The swinging head of a mitre gauge must not drag on the router table below it. We need a piece between the gauge's bar and the head that lifts the head at least 5 mm and gives it a flat seat to be clamped on.

The bar's top is level with the worktop, in a slot 19.05 mm wide. From the pivot's axis, an M8 clamp screw stands 50 mm back, and an index block starts at 69.2 mm. The pivot's shoulder is 8 mm in diameter and 12 mm long; it also passes the 4 mm head and a 1.6 mm washer, which must stay free to turn. Clamping reaches about 2 kN. 1,500 a year, in damp air.

The pivot's shoulder limits the thickness to 12 - 4 - 1.6 = 6.4 mm. I choose 6 mm S235 plate, which lifts the head enough and leaves 0.4 mm so that it still turns when the pivot is tight.

The piece is 17 mm wide, narrower than the slot, so that it rides on the bar. When the head is swung, it can drag the piece askew by the play in its holes, (0.15 + 0.5) / 50 = 0.013 rad. At a width of 18 mm a rear corner would then stand 9 + 65 x 0.013 - 0.15 = 9.7 mm off the middle, 0.2 mm past the slot's edge, and rub on the worktop. The width of 17 mm keeps that corner at 8.5 + 65 x 0.013 - 0.15 = 9.2 mm, 0.3 mm inside the edge. It runs from 12 mm in front of the pivot to 67 mm behind. The head thus gets support under both pivot and clamp, and 2.2 mm is left before the index block.

Two holes are enough: 8.3 mm round the shoulder and 9 mm for the clamp screw. All of it is a flat outline with 2 mm corners, so it is laser cut, tumbled to take off the burr, blackened and oiled; without the oil, blackening hardly keeps rust off in damp air.

CAD program (CadQuery, mm):

```python
"""Mitre riser."""

import cadquery as cq

CLEAR = {3: 3.4, 4: 4.5, 5: 5.5, 6: 6.6, 8: 9}  # clearance holes
RISER_T = 6
RISER_W = 17  # stays within the slot, also when the play in the holes lets it turn
RISER_NOSE = 12
HEAD_R = 68
HEAD_PIVOT = 8
ARC_R = 50

riser = (
    cq.Workplane("XY")
    .box(RISER_NOSE + HEAD_R - 1, RISER_W, RISER_T, centered=(False, True, False))
    .translate((-RISER_NOSE, 0, 0))
    .edges("|Z")
    .fillet(2)
)
for x, d in ((0, HEAD_PIVOT + 0.3), (ARC_R, CLEAR[8])):
    riser = riser.cut(cq.Workplane("XY").center(x, 0).circle(d / 2).extrude(RISER_T))

result = riser
```
